This beam spans a gantry robot and carries its carriage on the front face. Lengths run from the near end, heights from the centre line.

- Supports below, centred at 148 and 2098 mm.
- Carriage and load: 420 kg, hanging 293 mm in front of the beam's centre. Sag at most 0.15 mm.
- Front: two rails 23 mm wide at heights ±80, M6 every 60 mm from 43 to 2203; end stops at height -12, M8 at 52, 97, 2003 and 2048.
- Ten cables and hoses enter the back at 478, height +20, and leave the top at 978.
- Top: cable tray, M6 every 400 mm from 230.5 to 1830.5; chain end, two M6 at 844, 32 mm either side of the tray's line. That line, on which the cables' exit also lies, runs 15 mm in front of the beam's centre.
- Back: M6 for sensor box (600 and 736, height +45), pump (983 and 1113, height +50) and earth leads (578, heights -25 and +13).
- Underside: three switch flags centred at 469, 685 and 1805, and 6, 34 and 62 mm in front of the beam's centre, M5 at ±40; one M6 cable tie at 548, 54 mm behind the centre.
- 30 a year.

A load hanging 293 mm in front twists the beam as well as bending it, and that calls for a closed section. I take S235 square tube, 200 × 200 × 8 mm, sawn to 2246 mm so that it runs 148 mm past each support's centre.

Sag is 4120 N × 1950³ / (48EI) = 0.08 mm. A 150 mm tube of the same wall would sag 0.21 mm. The rails also need 160 + 23 = 183 mm of face. Between its 12 mm corners the 200 mm tube is flat for 176 mm, so each rail overhangs the flat by 3.5 mm; its welded seat, 12 mm thick, bridges that. The twist of 1.2 kNm gives only 2 MPa of shear.

The hollow inside becomes the cable duct, with a 50 mm hole in the back and another in the top. All other holes go through the one wall they start in. They are drilled and tapped after the seats for rails and stops have been welded on, so that the heat can't shift them.

The model, in build123d:

```python
"""Bridge tube. From its near end along X, with the rail face up (Z) and the tray face at +Y.

The constants keep the robot's axes: X to the front, Y along the beam from the near support's centre, Z up from the floor.
"""

import math
from build123d import *

WALL, CORNER = 8, 12  # all square tubes
THIN, THICK = 12, 20  # end and reducer plates; carriage plates
SHEET = 3
PAD = 12


def row(length, pitch):
    """Evenly spaced stations, centred on a length."""
    count = int((length - 30) // pitch) + 1
    return [(length - (count - 1) * pitch) / 2 + k * pitch for k in range(count)]


COLUMN_TOP = 1810
GAUGE = 1950
RUNWAY_H = 200
RUNWAY_Z = COLUMN_TOP + 2 * THICK
RUNWAY_TOP = RUNWAY_Z + RUNWAY_H
RAIL_30, RAIL_25 = (28, 26, 8, 80, 12), (23, 22, 6, 60, 9)
X_BLOCK = (RAIL_30, 45, 60, 93, 120, 60, 40, 70)
Y_BLOCK = (RAIL_25, 40, 48, 79, 105, 50, 35, 0)
STOP_SCREWS = [(30, 0), (75, 0)]
ABSORBER_NUT = 5
STROKE = 20
HEAD_L = 12
ABSORBER_REACH = ABSORBER_NUT + STROKE + HEAD_L
SHORT_NOSE = 10
LONG_NOSE = 88
SWITCH_LANES = (-28, 0, 28)
SWITCH_REACH = 128
FLAG_L = 120
FLAG_SCREWS = [(-40, 0), (40, 0)]
REFERENCE = 150  # where each axis passes its reference switch
SWITCH_LEAD = 3  # a switch senses a flag's edge this far before its axis; allowed for at the near end of Y, where home lies close


def trips(ends, lead=0):
    """An axis' positions at the middles of its three flags, from those at which its end switches trip."""
    return ends[0] - lead - FLAG_L / 2, REFERENCE, ends[1] + FLAG_L / 2


CARRIAGE_Z = RUNWAY_TOP + PAD + X_BLOCK[1]
CARRIAGE_W = 320
Y_RANGE, Y_SWITCHED = (-6, 1230), (-3, 1210)
SHOE_T = 37
BRIDGE, BRIDGE_X = 200, 530
BRIDGE_BOTTOM = CARRIAGE_Z + THICK + SHOE_T
BRIDGE_Z, BRIDGE_TOP = BRIDGE_BOTTOM + BRIDGE / 2, BRIDGE_BOTTOM + BRIDGE
BRIDGE_FRONT = BRIDGE_X + BRIDGE / 2
BRIDGE_START = THIN - CARRIAGE_W / 2
BRIDGE_L = GAUGE - 2 * BRIDGE_START
Y_RAIL_Z = 80
Y_RAIL_START = -135
Y_RAIL_L = 2220
Y_STRIKERS, Y_STOP_Z = (32, 470), BRIDGE_Z - 12
Y_STOPS = [(y + way * (nose + ABSORBER_REACH) + end, way) for y, way, nose, end in zip(Y_STRIKERS, (-1, 1), (SHORT_NOSE, LONG_NOSE), Y_RANGE)]
SADDLE_X = BRIDGE_FRONT + PAD + Y_BLOCK[1]
Y_SWITCH_X, Y_SWITCH_Y = SADDLE_X + THICK / 2 - SWITCH_REACH, 387
Y_FLAGS = [(Y_SWITCH_X + lane, Y_SWITCH_Y + y) for y, lane in zip(trips(Y_SWITCHED, SWITCH_LEAD), SWITCH_LANES)]
CABLE_HOLE, CABLE_IN, CABLE_OUT_Y = 50, (330, BRIDGE_Z + 20), 830
BRIDGE_BOX, PUMP = (520, BRIDGE_Z + 45), (900, BRIDGE_Z)
BRIDGE_EARTHS = [(430, BRIDGE_Z - 25), (430, BRIDGE_Z + 13)]
BRIDGE_TIE = (476, 400)
BOX_SCREWS = [(-68, 0), (68, 0)]
PUMP_SCREWS = [(-65, 50), (65, 50)]
CHAIN_H = 60
CHAIN_END = 40
CHAIN_SCREW = 28
Y_CHAIN = (100, 110, 4, 9, 3, -1)
Y_BEND = (545, -90, BRIDGE_TOP + SHEET + CHAIN_H / 2 + Y_CHAIN[1])
Y_TRAY_START = -55
Y_TRAY_L = 1875
Y_TRAY_SCREWS = row(Y_TRAY_L, 400)


def link_pitch(chain):
    return 2 * chain[1] * math.sin(math.pi / 2 / chain[2])


def chain_end(chain, moving):
    """How far the fixed or the moving end lies from the bend's centre."""
    return chain[3 + moving] * link_pitch(chain) + CHAIN_END


def chain_screws(chain, moving=None):
    """An end bracket's screws, from the bend's centre or from its own pin."""
    pin = 0 if moving is None else chain_end(chain, moving) - CHAIN_END
    return [(pin + CHAIN_SCREW, side * (chain[0] / 2 - 18)) for side in (-1, 1)]


def moved(points, x, y):
    return [(u + x, v + y) for u, v in points]


def turned(points):
    return [(v, u) for u, v in points]


X, Y, Z = Vector(1, 0, 0), Vector(0, 1, 0), Vector(0, 0, 1)


def at(x, y, z, along=X, up=Z):
    return Location(Plane((x, y, z), along, up))


def drilled(face, points, d, depth=None):
    with Locations(face), Locations(*points):
        Hole(d / 2, depth)


def tube_section(w, h):
    with BuildSketch(Plane.YZ) as section:
        RectangleRounded(w, h, CORNER)
        RectangleRounded(w - 2 * WALL, h - 2 * WALL, CORNER - WALL, mode=Mode.SUBTRACT)
    return section.sketch


def stop_holes(stops, across):
    return [(along + way * u, across) for along, way in stops for u, _ in STOP_SCREWS]


with BuildPart() as part:
    extrude(tube_section(BRIDGE, BRIDGE), BRIDGE_L)
    front = Pos(-BRIDGE_START, -BRIDGE_Z, BRIDGE / 2)
    back = at(-BRIDGE_START, -BRIDGE_Z, -BRIDGE / 2, Y, -Z)
    top = at(-BRIDGE_START, BRIDGE / 2, -BRIDGE_X, Z, Y)
    drilled(front, [(Y_RAIL_START + y, BRIDGE_Z + side * Y_RAIL_Z) for side in (-1, 1) for y in row(Y_RAIL_L, RAIL_25[3])], 6, WALL + 2)
    drilled(front, stop_holes(Y_STOPS, Y_STOP_Z), 8, WALL + 2)
    drilled(back, turned([CABLE_IN]), CABLE_HOLE, WALL + 2)
    drilled(back, turned(moved(BOX_SCREWS, *BRIDGE_BOX) + moved(PUMP_SCREWS, *PUMP) + BRIDGE_EARTHS), 6, WALL + 2)
    drilled(top, [(Y_BEND[0], CABLE_OUT_Y)], CABLE_HOLE, WALL + 2)
    drilled(top, [(Y_BEND[0], Y_TRAY_START + y) for y in Y_TRAY_SCREWS] + moved(turned(chain_screws(Y_CHAIN, 0)), *Y_BEND[:2]), 6, WALL + 2)
    bottom = at(-BRIDGE_START, -BRIDGE / 2, -BRIDGE_X, X, -Y)
    drilled(bottom, [(y + u, x) for x, y in Y_FLAGS for u, _ in FLAG_SCREWS], 5, WALL + 2)
    drilled(bottom, turned([BRIDGE_TIE]), 6, WALL + 2)

result = part.part
```
